The plate on the front of a guided air cylinder joins three rods and carries the customer's tool. Datum: its back face, z = 0, and the centre rod's axis.

- Rods, 5.96 mm across and tapped M3 in their ends: one at the centre, two at (9, 9) and (−9, −9). The outer two must be able to shift 0.2 mm before tightening.
- Tool side: two M3 threads and two 3 H8 dowel holes on a 14 mm circle, round a 6 H9 bore for a pilot 2 mm long. Nothing may stand out.
- Bolts with 5.5 mm heads pass through at (−9, 9) and (9, −9).
- On the −x, +y and −y sides a sensor 4.5 mm high slides past, its underside 9.7 to 10 mm from the axis. It is 6.5 mm wide up to a height of 3 mm, then slopes in at 45° to 5.3 mm.
- Pull 360 N at the centre rod; torque 0.1 N·m.
- Outside within 35 mm square, up to 10 mm thick. 5,000 a year.

Three rods that slide together need seats square to one face, so I mill the plate from 6061 and cut all three seats in one set-up. It is 28 mm square and 6 mm thick, then anodised.

Each seat is 1 mm deep. The centre one fits at 6 mm; the outer two are 6.4 mm, and their 3.4 mm screw holes allow the same 0.2 mm of shift. The outer screws' heads sink into bores 3.2 mm deep.

At the centre one 6 mm bore, 3.7 mm deep, serves twice: a low button head lies at its bottom and leaves 2 mm for the tool's pilot. The floor below is 6 − 3.7 − 1 = 1.3 mm, and round the 5.7 mm screw head the pull shears it at 360 / (π × 5.7 × 1.3) = 15 MPa.

The sensor slots are 7.4 mm wide with floors 9.2 mm from the axis. A cutter leaves 1.05 mm radii in them, and the extra room lets the sensor's square edges pass. Two 6 mm holes clear the bolt heads.

The model, in CadQuery:

```python
"""Yoke."""

from math import cos, radians, sin
import cadquery as cq

YOKE_W = 28
CORNER = 9  # outer rods and bolts on an 18 mm square, the centres of the rounded corners
SLOT_SIDES = (90, 180, 270)
SLOT_MOUTH = 5.6
PROFILE_R, PROFILE_CHAMFER = 0.3, 0.25
EDGE, LEAD = 0.3, 0.2
CORNERS = [(CORNER, CORNER), (-CORNER, CORNER), (-CORNER, -CORNER), (CORNER, -CORNER)]
GUIDE_CORNERS, FREE_CORNERS = CORNERS[0::2], CORNERS[1::2]
YOKE_T = 6
YOKE_SLOT_FLOOR, YOKE_SLOT_LIP, YOKE_SLOT_W, YOKE_SLOT_R = 9.2, 13.5, 7.4, 1.05  # roomier, so that the sensor passes a cutter's corners
ROD_D = 6
ROD_SEAT_L = 1
GUIDE_SEAT_D = 6.4  # a guide rod shifts 0.2 each way to line up with its bush
HEAD_BORE_D, HEAD_BORE_L = 6, 3.2
PILOT_BORE_L = 3.7  # 6 H9; over the button head it takes a tool's pilot 2 mm long
TOOL_CIRCLE, DOWEL_D = 14, 3  # two M3 threads and two 3 H8 dowel holes for the tool
TOOL_HOLES = [(TOOL_CIRCLE / 2 * cos(radians(a)), TOOL_CIRCLE / 2 * sin(radians(a))) for a in range(45, 360, 90)]
ROD_PLACES, ROD_SEATS, HEAD_BORES = [(0, 0), *GUIDE_CORNERS], [ROD_D, GUIDE_SEAT_D, GUIDE_SEAT_D], [PILOT_BORE_L, HEAD_BORE_L, HEAD_BORE_L]
ACCESS_D = 6  # passes the 5.5 mm head of an M3 bolt
M3 = 3
M3_CLEAR = 3.4


def reach(edge):
    """The greater distance of an upright edge from the two middle planes."""
    return max(abs(edge.Center().x), abs(edge.Center().y))


def inset(edge):
    """The lesser distance of an upright edge from the two middle planes."""
    return min(abs(edge.Center().x), abs(edge.Center().y))


# A rounded square with three sensor slots
half = YOKE_W / 2
shoulder = YOKE_SLOT_LIP - (YOKE_SLOT_W - SLOT_MOUTH) / 2
slot = [
    (YOKE_SLOT_FLOOR, YOKE_SLOT_W / 2),
    (shoulder, YOKE_SLOT_W / 2),
    (YOKE_SLOT_LIP, SLOT_MOUTH / 2),
    (half + 1, SLOT_MOUTH / 2),
]
slot_cutter = cq.Workplane("XY").polyline([(x, -y) for x, y in slot] + slot[::-1]).close().extrude(YOKE_T)

yoke = cq.Workplane("XY").box(YOKE_W, YOKE_W, YOKE_T, centered=(True, True, False)).edges("|Z").fillet(half - CORNER)
for side in SLOT_SIDES:
    yoke = yoke.cut(slot_cutter.rotate((0, 0, 0), (0, 0, 1), side))
yoke = (
    yoke.edges("|Z")
    .filter(lambda e: inset(e) < CORNER - 1 and reach(e) > shoulder + 0.1)
    .fillet(PROFILE_R)
)
yoke = yoke.edges("|Z").filter(lambda e: reach(e) < shoulder + 0.1).fillet(YOKE_SLOT_R)
yoke = yoke.faces(">Z").edges().chamfer(PROFILE_CHAMFER)

for place, depth in zip(ROD_PLACES, HEAD_BORES):
    yoke = (
        yoke.faces(">Z").workplane(origin=(0, 0, 0))
        .pushPoints([place])
        .cskHole(HEAD_BORE_D, HEAD_BORE_D + 2 * EDGE, 90, depth)
    )
    yoke = yoke.faces(">Z").workplane(origin=(0, 0, 0)).pushPoints([place]).hole(M3_CLEAR)
for places, d in ((FREE_CORNERS, ACCESS_D), (TOOL_HOLES[0::2], DOWEL_D), (TOOL_HOLES[1::2], M3)):
    yoke = yoke.faces(">Z").workplane(origin=(0, 0, 0)).pushPoints(places).cskHole(d, d + 2 * EDGE, 90)

for (x, y), d in zip(ROD_PLACES, ROD_SEATS):
    seat = (
        cq.Workplane("XZ", origin=(x, y, 0))
        .polyline([(0, 0), (d / 2 + LEAD, 0), (d / 2, LEAD), (d / 2, ROD_SEAT_L), (0, ROD_SEAT_L)])
        .close()
        .revolve(360, (0, 0, 0), (0, 1, 0))
    )
    yoke = yoke.cut(seat)

result = yoke
```
